- Holds a circuit breaker's main shaft closed against its springs, and lets go at once when tripped.
- Datum: axis of the 35 mm structural-steel shaft, on which the part is fixed. The shaft turns 45 degrees to close, and 46 at the end of the stroke.
- The counterpart is a hardened roller, 20 mm across and 7.8 mm wide, on a swinging latch. While the breaker is open or closing, it rides on the part with its centre 80 mm from the axis. At the end it drops in to 70 mm and blocks the way back.
- When the latch is released, the shaft's own load must push the roller out again.
- Peak shaft torque: 320 N m.
- 10,000 operations, indoors. One per breaker, 600 a year.

The part needs a hard edge for the roller and a soft hub for the weld.

- **Rim:** 70 mm radius, on which the roller rides. It spans about 58 degrees; the roller uses some 36.
- **Latch face:** it leans 20 degrees, so the load pushes the roller outward once the latch is free. The roller bears about 1 mm inside the corner's 2 mm rounding.
- **Load:** with this lean the lever is 65.8 mm, so 320 / 0.0658 = 4.9 kN. On 7.8 mm of line contact with a 10 mm roller radius that is about 1500 MPa, far too much for soft steel. So 42CrMo4 is induction-hardened, but only round the corner.
- **Plate:** 10 mm thick, 1.1 mm wider than the roller at each side.
- **Hub:** 50 mm across, 26 mm long with the plate, bored 35.1 mm to slide on. It stays soft and is welded warm.
- **Making:** investment-cast close to shape; rim, latch face and bore are milled in one set-up, so that they run true. The latch face is ground parallel to the bore after hardening: as cast, it would bear on the roller only at its high spots.

CAD program (OpenSCAD, mm):

```openscad
// Latch sector.

$fn = 192;

function polar(centre, radius, degrees) = centre + radius * [cos(degrees), sin(degrees)];

ZERO = [0, 0];
MAIN_D = 35;
HUB_R = 25;
HUB_BORE = MAIN_D + 0.1;  // the sector slides on, and is welded in a jig
SWING = 45;
SECTOR_T = 10;
SECTOR_R = 70;
SECTOR_AT = 240;
SECTOR_RAKE = 20;
TRIP_NOSE_R = 10;
SECTOR_CORNER = 2;
SECTOR_HUB_L = 26;
ROOT_R = 8;
eps = 0.01;

normal = SECTOR_AT - SWING + 90 + SECTOR_RAKE;
touch = polar(polar(ZERO, SECTOR_R, SECTOR_AT - SWING), TRIP_NOSE_R, normal);

module main_bore() {
    cylinder(d = HUB_BORE, h = 80, center = true);
}

// The disc cut off along the raked face, with its corners rounded
module raked_disc() {
    start = polar(touch, 30, normal - 90);
    end = polar(touch, 200, normal + 90);
    offset(r = SECTOR_CORNER) offset(delta = -SECTOR_CORNER)
        intersection() {
            circle(SECTOR_R);
            polygon([start, end, polar(end, 200, normal), polar(start, 200, normal)]);
        }
}

module plate() {
    // Fillets where the sector's sides run into the hub
    offset(r = -ROOT_R) offset(delta = ROOT_R)
        union() {
            intersection() {
                raked_disc();
                polygon([
                    polar(touch, 30, normal - 90),
                    polar(touch, 55, normal + 90),
                    ZERO,
                    polar(ZERO, 110, SECTOR_AT + 22)
                ]);
            }
            circle(HUB_R + 1);
        }
}

module hub() {
    rotate_extrude()
        polygon([
            [0, SECTOR_T - eps],
            [HUB_R + 0.9, SECTOR_T - eps],
            [HUB_R + 0.9, SECTOR_T],
            [HUB_R, SECTOR_T + 0.9],
            [HUB_R, SECTOR_HUB_L],
            [0, SECTOR_HUB_L]
        ]);
}

module sector() {
    difference() {
        union() {
            linear_extrude(SECTOR_T) plate();
            hub();
        }
        main_bore();
    }
}

sector();
```
